Hobby servos have an output on one side only. This part gives the plain back of the case a second bearing point, in line with the output, so that a robot's joint is held at both ends. A robot has 18 joints and one robot is built a year.

Datum: the output axis and the case's back.
- Case: moulded nylon, 20 ± 0.2 mm wide, centred on the axis. Its short end is 10 mm away.
- Four case screws must stay accessible. The nearest two have 3.2 mm heads, 7.4 mm toward the short end and 7.4 mm to each side.
- A shoulder screw with a 4.5 mm long M3 thread seats 5 mm behind the back, within 0.3 mm of the axis each way.
- The screw carries 27 N sideways, 2.75 mm beyond its seat.
- This load comes from the joint's fork, a U of 1.5 mm sheet that turns on the screw. At assembly, before the screw is in, the fork's cheek slides in sideways, 0.25 mm off the seat.
- On some servos a 2 mm plate lies against a broad side, level with the back. Its edge is notched 1.5 mm deep, from 5.65 mm short of the axis to 11.65 mm beyond it, toward the long end.
- The screw is taken out for service.

The back offers no thread, so the part is glued on, and its shape has to find the axis. I mill it from ABS block, which glues well and needs no mould for 18 pieces.

A 23 mm square pad, 3 mm thick, has three lips, 1.5 mm deep, round the case's short end. They stand 20.4 mm apart, so the largest case still enters and a nominal one sits within 0.2 mm each way, the narrowest within 0.3. Lengthwise only the end lip stops the pad, and only one way. So a 0.2 mm shim goes between that lip and the case, and the pad is held against it until the glue sets; that puts the hole on the axis. Glue fills the rest of the play. The side lips are 17 mm long and fit the plate's notch. Lips, glue face and centre hole are cut in one set-up, so the hole is true to the lips.

Two corners of the pad are cut away for the nearest case screws. The 17 mm boss also clears them: their heads begin 8.9 mm from the axis, and its radius is 8.5.

The 3.9 mm hole takes an M3 heat-set insert, since the screw comes out again. The side load tilts the pad with 27 x 7.75 = 209 N mm, about 0.2 MPa in the glue.

The model, in CadQuery:

```python
"""Pivot button. Bonded to a servo's back at z = 0; its lips bring it within 0.3 of the output's line, and its boss is the pivot's seat."""

import cadquery as cq

SERVO_W = 20
BUTTON_D, BUTTON_H = 17, 5
PAD, PAD_T = 23, 3  # the button's square foot on the servo's back
LIP_H, LIP_PLAY = 1.5, 0.4  # three lips of the pad go round the case's short end, and glue fills their play
CUTOUT_FROM, CUTOUT_R = 5.5, 2  # two corners of the pad leave the case screws free
INSERT_HOLE = 3.9
LEAD_IN = 0.3

cutout_at = CUTOUT_FROM + PAD / 2
cutouts = (
    cq.Workplane("XY", origin=(0, 0, -LIP_H))
    .pushPoints([(-cutout_at, -cutout_at), (-cutout_at, cutout_at)])
    .rect(PAD, PAD)
    .extrude(LIP_H + PAD_T)
    .edges("|Z")
    .fillet(CUTOUT_R)
)

inside = SERVO_W + LIP_PLAY
case = cq.Workplane("XY", origin=(-inside / 2, 0, -LIP_H)).box(PAD, inside, LIP_H, centered=(False, True, False))

pad = (
    cq.Workplane("XY", origin=(0, 0, -LIP_H))
    .box(PAD, PAD, LIP_H + PAD_T, centered=(True, True, False))
    .cut(cutouts)
    .cut(case)
    .faces("<Z")
    .edges()
    .filter(lambda e: abs(max(-e.Center().x, abs(e.Center().y)) - inside / 2) < 0.01)
    .chamfer(LEAD_IN)  # leads the case in
)

button = (
    pad.union(cq.Workplane("XY").circle(BUTTON_D / 2).extrude(BUTTON_H))
    .faces(">Z")
    .edges()
    .chamfer(2 * LEAD_IN)  # leads the fork on
    .faces(">Z")
    .workplane(origin=(0, 0, 0))
    .hole(INSERT_HOLE)
)

result = button
```
